- Common cleaning main at the rear of a valve skid; four supply lines open into it through butterfly valves.
- Datum: the skid's middle plane, on the main's horizontal axis.
- Valve flanges: four necks, 104 mm outside and 100 mm bore, meet the main squarely from the front at ±150 and ±450 mm. Each neck ends in two 45 degree flats whose point lies on the main's axis.
- Main and flanges are welded up first, then drawn onto all four valves together. To change seals, the whole main is eased back a few millimetres.
- Supports: 30 mm wide clamp bands round 104 mm at ±750 mm.
- Both ends take the plant's 104 x 2 mm pipe by butt weld, within ±1000 mm.
- 6 bar, 95 C, steam at 130 C, 40 m³/h; 0.8 µm Ra or better inside.
- 104 mm tube isn't a stock size here.
- 40 a year.

Four valves are met at once, so the openings must sit accurately on one straight tube.

- **Tube:** one piece, 104 x 2 mm and 1656 mm long, in 316L. It matches the necks and the plant's pipe, so the bore has no steps. The ends stand 63 mm past the clamp bands, which leaves room for the site welds.
- **Openings:** four right-angled notches, with their points on the axis. Two tubes of equal diameter meet in two flat planes, so straight cuts fit the necks' flats all round.
- **Pitch:** the notches are milled in the finished tube on a portal machine, which holds the 300 mm spacing and keeps all four in one direction. A twist between them would tilt a flange against its valve.
- **Pressure:** 0.6 x 50 / 2 = 15 MPa in the plain wall; the higher stress at the tees' corners is to be tested.
- **Making:** rolled from strip, as there is no stock tube, then seam-welded, honed, notched, polished and passivated.

The part in CadQuery (millimetres):

```python
"""Rear header."""

import cadquery as cq

PITCH_X = 300
COLUMNS = [PITCH_X * (i - 1.5) for i in range(4)]
LINE_D = 104
LINE_WALL = 2
SIDE_END = 828


def tee_notch(x, y):
    """The right-angled mitre of an equal tee, its point on the header's axis."""
    return (
        cq.Workplane("XY")
        .polyline([(x, y), (x - 2 * LINE_D, y - 2 * LINE_D), (x + 2 * LINE_D, y - 2 * LINE_D)])
        .close()
        .extrude(LINE_D, both=True)
    )


header = (
    cq.Workplane("YZ")
    .circle(LINE_D / 2)
    .circle(LINE_D / 2 - LINE_WALL)
    .extrude(SIDE_END, both=True)
)
for x in COLUMNS:
    header = header.cut(tee_notch(x, 0))

result = header
```
